Please close the front of a robot gripper's palm and steady the free end of its lead screw there. Datum: the palm's front face, z forward along the screw.

- The screw ends in a plain stainless journal, 5.96 mm in diameter, from z = −11 to +1. It turns at up to 100 rpm. A bearing at the other end takes all thrust; if one finger does all the work, about 80 N of side load is left for this end.
- The palm is slotted: its two walls stand at y = ±12.8 to ±20. Each has two pilot holes for 2.2 × 16 tapping screws, at x = ±4, y = ±15.5.
- The screw's nut comes forward to z = −16.
- When the fingers shut, their links come within 8.7 mm of the screw's axis in x, at z = 12.

Sand gets everywhere, and nobody will oil it. One a year.

Nylon runs dry on a polished journal, so the block can be the bearing itself. The journal sits 11 mm deep in a 6.2 mm bore: 80 / (6 × 10.5) = 1.3 MPa, at a crawl. The bore is blind, with 8 mm of material in front, and keeps sand off the journal's end.

A T shape does the rest. The stem, 25.4 mm wide, fills the slot with 0.1 mm to each wall and reaches back to z = −10, which centres the block in y and leaves 6 mm to the nut. The head, 38 mm wide and 12 mm deep, lies across both walls and ties them together with four screws. In x the slot is open: there the screws place the block, within 0.15 mm either way in their 2.5 mm holes, and carry the finger's 80 N, 20 N each. Their heads are sunk 4 mm.

The links decide the thickness: 15 mm, or 7.5 each side, leaves about 1 mm when the fingers are shut.

Laser-sintered PA12 gives this shape without a tool.

The part in FreeCAD (millimetres):

```python
"""Nose block. The palm's front face, the brief's z = 0, lies at z = 249 here; z runs forward along the screw."""

import FreeCAD as App
import Part
from FreeCAD import Vector

SIDES = (-1, 1)


def corners_of(size, z=0):
    return [Vector(sx * size[0] / 2, sy * size[1] / 2, z) for sx in SIDES for sy in SIDES]


def boss(places, d, z0, z1):
    """Round bosses from z0 to z1 along z, measured from each place."""
    return [Part.makeCylinder(d / 2, z1 - z0, p + Vector(0, 0, z0)) for p in places]


def bore(solid, places, d, z0, z1):
    return solid.cut(boss(places, d, z0, z1))


def block(x, y, z, r=0):
    """A block between the given limits, its edges along z rounded by r."""
    solid = Part.makeBox(x[1] - x[0], y[1] - y[0], z[1] - z[0], Vector(x[0], y[0], z[0]))
    if r:
        edges = [e for e in solid.Edges if abs(e.tangentAt(e.FirstParameter).z) > 0.9]
        solid = solid.makeFillet(r, edges)
    return solid


AXIS = [Vector()]
PALM_FRONT = 249
PALM_SLOT = 12.8
NOSE_SCREWS = corners_of((8, 31), PALM_FRONT + 8)


def make_nose_block():
    nose = block((-7.5, 7.5), (0.1 - PALM_SLOT, PALM_SLOT - 0.1), (239, PALM_FRONT + 1))
    nose = nose.fuse(block((-7.5, 7.5), (-19, 19), (PALM_FRONT, 261), r=2)).removeSplitter()
    nose = bore(nose, AXIS, 6.2, 239, 253)
    nose = bore(nose, NOSE_SCREWS, 2.5, -8, 0)
    nose = bore(nose, NOSE_SCREWS, 4.7, 0, 5)
    return nose.removeSplitter()


result = make_nose_block()
Part.show(result)
```
